A 250 A feeder's neutral arrives in one cable lug and must be shared between two terminal bars; this part joins the three and carries them on insulators inside a wall-hung panelboard. From its centre, the terminal bars (14 x 238 mm) stand upright on its front, 42 mm to each side, each with 1/4 in screws 109 mm above and below; the lug has a single 1/2 in bolt 77 mm below the centre, and two insulators take 1/4 in screws at 22 mm right, 106 mm up and at 22 mm left, 106 mm down. The earthed side wall is 81 mm to the right and the earthed frame ends 150 mm below, both to be kept 25 mm away, the air is dry and reaches 40 °C, and 3,000 are needed a year.

The terminal bars set the outline. They measure 98 mm over their outer edges and are 238 mm long, so a plate of 104 x 244 mm supports them fully with 3 mm to spare all round. It leaves 29 mm to the side wall and 28 mm to the frame.

Aluminium may carry about 1.16 A/mm², so 250 A needs 215 mm². At 6 mm thick, the plate keeps (104 − 14.3) x 6 = 538 mm² across the lug's hole, or 0.46 A/mm². A 2 mm sheet would have only 179 mm² there.

The part is flat, so it is simply laser-cut from 6101-T6, tumbled, and tinned for the joints. Six holes of 7.5 mm clear the 1/4 in screws of bars and insulators, and one of 14.3 mm takes the lug's bolt. The corners have a radius of 4 mm.

The part in FreeCAD (millimetres):

```python
"""Neutral plate."""

import FreeCAD as App
import Part
from FreeCAD import Vector

SIDES = (1, -1)
CLEAR_QUARTER = 7.5
BAR_T = 6
NEMA_HOLE = 14.3
NEUTRAL_SIZE = (104, 244)
STANDOFF_AT = (22, 106)
NEUTRAL_BAR_X, NEUTRAL_LUG_AT = 42, (0, -77)
WAY_FIXING = 218
STANDOFFS = [(s * STANDOFF_AT[0], s * STANDOFF_AT[1]) for s in SIDES]


def hole(at, diameter):
    return Part.makeCylinder(diameter / 2, BAR_T + 2, Vector(at[0], at[1], -BAR_T - 1))


width, length = NEUTRAL_SIZE
plate = Part.makeBox(width, length, BAR_T, Vector(-width / 2, -length / 2, -BAR_T))
corners = [e for e in plate.Edges if e.BoundBox.ZLength > BAR_T / 2]
plate = plate.makeFillet(4, corners)

holes = [hole(at, CLEAR_QUARTER) for at in STANDOFFS]
holes += [
    hole((sx * NEUTRAL_BAR_X, sy * WAY_FIXING / 2), CLEAR_QUARTER)
    for sx in SIDES
    for sy in SIDES
]
holes.append(hole(NEUTRAL_LUG_AT, NEMA_HOLE))

result = plate.cut(holes)
Part.show(result)
```
